Half a ring of magnetic sensors has to be held and sealed inside a rope inspection head that works in rain and grease. The board spans 164° between radii 31.4 and 38.8 mm, is 1.6 mm thick, and lies with its underside 2.4 mm below the head's middle plane; its 4 mm lead leaves radially at mid-arc, 3 mm above that plane. The carrier sits between a liner of 30 mm radius and a steel yoke bored to 40 mm radius and 6 mm thick at mid-arc, where a 2.9 × 13 mm tapping screw comes in 6.2 mm below the plane and other screw heads begin 10.8 mm above and below it. Board and lead end are potted in place, and 120 carriers a year are wanted.

Potting needs a tray, so I print one in ASA with its open side up. That needs no support and no tool, and ASA stands the weather.

The tray fills the gap from radius 30.2 to 40 mm, so the screw draws it against the yoke's bore. Its side walls are only 1 mm thick, which keeps the sensors close to the rope. It spans 170°, a few degrees short of the parting plane at each end, and the recess spans 165°, just longer than the board.

In height it runs from −10 to +7 mm, clear of the screw heads. The floor is 7.6 mm thick, which sets the board at its height and gives the tapping screw a solid block: after 6 mm of yoke, 7 mm of screw is left to bite in a 2.3 mm pilot. Above the board 7.8 mm remains for resin, enough to bury the lead, which enters through a 4.2 mm hole.

The part in CadQuery (millimetres):

```python
"""Sensor carrier. A tray, in which the board and the end of its lead are potted."""

import math

import cadquery as cq

SENSOR_LEAD_D = 4
YOKE_BORE_R = 40
YOKE_FLAT = 46
LINER_R = (28, 30)
PRINT_PLAY = 0.2
TRAY_ARC, TRAY_Z, TRAY_WALL, RING_Z, RING_ARC = 170, (-10, 7), 1, -2.4, 164
TRAY_R = (LINER_R[1] + PRINT_PLAY, YOKE_BORE_R)
GLAND_Z = 3
SENSOR_LEAD_Y = 35
TAPPING_PILOT = 2.3


def polar(radius, angle):
    return radius * math.cos(math.radians(angle)), radius * math.sin(math.radians(angle))


def sector(radii, arc, z, middle=90):
    inner, outer = radii
    start, end = middle - arc / 2, middle + arc / 2
    return (
        cq.Workplane("XY", origin=(0, 0, z[0]))
        .moveTo(*polar(inner, start))
        .lineTo(*polar(outer, start))
        .threePointArc(polar(outer, middle), polar(outer, end))
        .lineTo(*polar(inner, end))
        .threePointArc(polar(inner, middle), polar(inner, start))
        .close()
        .extrude(z[1] - z[0])
    )


CARRIER_SCREW_Z = (TRAY_Z[0] + RING_Z) / 2


def tray_room():
    return sector((TRAY_R[0] + TRAY_WALL, TRAY_R[1] - TRAY_WALL), RING_ARC + 1, (RING_Z, TRAY_Z[1]))


gland = (
    cq.Workplane("XZ", origin=(0, YOKE_FLAT, GLAND_Z))
    .circle((SENSOR_LEAD_D + PRINT_PLAY) / 2)
    .extrude(YOKE_FLAT - SENSOR_LEAD_Y)
)
screw_hole = (
    cq.Workplane("XZ", origin=(0, YOKE_BORE_R + 1, CARRIER_SCREW_Z))
    .circle(TAPPING_PILOT / 2)
    .extrude(YOKE_BORE_R)
)

carrier = sector(TRAY_R, TRAY_ARC, TRAY_Z).cut(tray_room()).cut(gland).cut(screw_hole)

result = carrier
```
